On a battery management board, a row of transistors 110 mm long switches 200 A, and this conductor gathers the current along the row and hands it to a cable lug with an M8 bolt, tightened to 10 N·m. From the bolt's centre, the board offers holes for M3 screws from behind at 20, 62 and 89 mm along the row, and a 14 mm hole under the bolt itself. A bare metal heat sink runs alongside, its edge 16.5 mm from the line of the screws. Two go into each battery box, 4,000 a year.

200 A is too much for board copper alone, so a flat bar lies on it along the whole row. Copper of 25 × 4 mm carries 2 A/mm², and 3.45 at the bolt hole, where 58 mm² is left. Its edge stays 4 mm from the heat sink.

The bolt's torque must not peel the bar off the board. Lying flat, soldered over its length and held by three M3 screws, the bar loads the joint only in shear. The screws need thread in the bar itself, and 4 mm gives them enough. For M8 that is too little, so a 10.5 mm hole takes a clinch nut, whose body sinks into the board's hole. The bar is 110 long, with the nut 13 from one end. It is laser cut, drilled, tapped, tumbled to take off the burrs, and tinned so that it solders.

CAD program (CadQuery, mm):

```python
"""BMS bar. Screwed and soldered flat on the board, so that the bolt's torque only shears the joint.
The origin is the bar's middle, on the face that lies on the board; the bolt's centre is at y = -42."""

import cadquery as cq

CLINCH = {4: (5.4, 7.9, 2), 5: (6.4, 8.7, 2), 6: (8.7, 11, 4), 8: (10.5, 12.7, 5.5)}  # clinch nuts: hole, body, height
BAR_W = 25
BAR_T = 4
BANK_H = 110
BAR_BOLT, BAR_HOLES = -42, (-22, 20, 47)  # along a bar
CUT_R = 3


def cut_sheet(length, width, t):
    return (
        cq.Workplane("XY")
        .rect(length, width)
        .extrude(t)
        .edges("|Z")
        .fillet(CUT_R)
    )


bar = (
    cut_sheet(BAR_W, BANK_H, BAR_T)
    .faces(">Z")
    .workplane(origin=(0, 0, BAR_T))
    .pushPoints([(0, BAR_BOLT)])
    .hole(CLINCH[8][0])
    .faces(">Z")
    .workplane(origin=(0, 0, BAR_T))
    .pushPoints([(0, z) for z in BAR_HOLES])
    .hole(2 * 1.5)
)

result = bar
```
